- Job: tie the two cross members of a heavy machine's floor frame together near the middle of their 1,380 mm span.
- Datum: the floor, and the rear face of the front member.
- Front member: a flat upright face at 0, from the floor to 140 high.
- Rear member: a channel lying open toward the front. It offers only the edges of its two flanges, each 10 thick, at the bottom and top of the same 140 height, 540 behind the datum.
- Above: a motor crosses with its underside 170 over the floor.
- Load: a lengthwise push or pull of 47 kN at most, if the whole peak tooth force of the neighbouring drive came this way.
- Indoors, among grinding dust; permanent joints are allowed.
- 25 a year.

The rear member sets the shape: it can only be met at two flange edges, at floor level and at 140. A channel of the same 140 height, 90 wide and 10 thick, puts its own flanges exactly there. A flat bar on edge would cross those edges only at two small spots.

The joint at the rear is the weakest place, since the web meets nothing there. Two flanges of 90 × 10 carry 47,000 / 1,800 = 26 MPa, which is low for S235, so no better steel is needed.

The piece is sawn square to 540 mm and welded at both ends. Its top lies 30 mm below the motor. Nothing is bolted to it, so it has no holes, and one saw setting makes the whole part.

CAD program (CadQuery, mm):

```python
"""Bearer, drawn on end: z runs rearward from the front member's rear face, x is up from mid-height, 70 over the floor, and y runs across from the web's back."""

import cadquery as cq

CHANNEL_H, CHANNEL_W, CHANNEL_T = 140, 90, 10
HEEL = 1270
FRONT_MEMBER_Y, REAR_MEMBER_Y = 640, HEEL  # the backs of their webs, counted from a line 640 before the front member's rear face
BEARER_LENGTH = REAR_MEMBER_Y - CHANNEL_W - FRONT_MEMBER_Y

length = BEARER_LENGTH

result = (
    cq.Workplane("XY")
    .box(CHANNEL_H, CHANNEL_W, length, centered=(True, False, False))
    .cut(
        cq.Workplane("XY", origin=(0, CHANNEL_T, 0))
        .box(CHANNEL_H - 2 * CHANNEL_T, CHANNEL_W, length, centered=(True, False, False))
    )
)
```
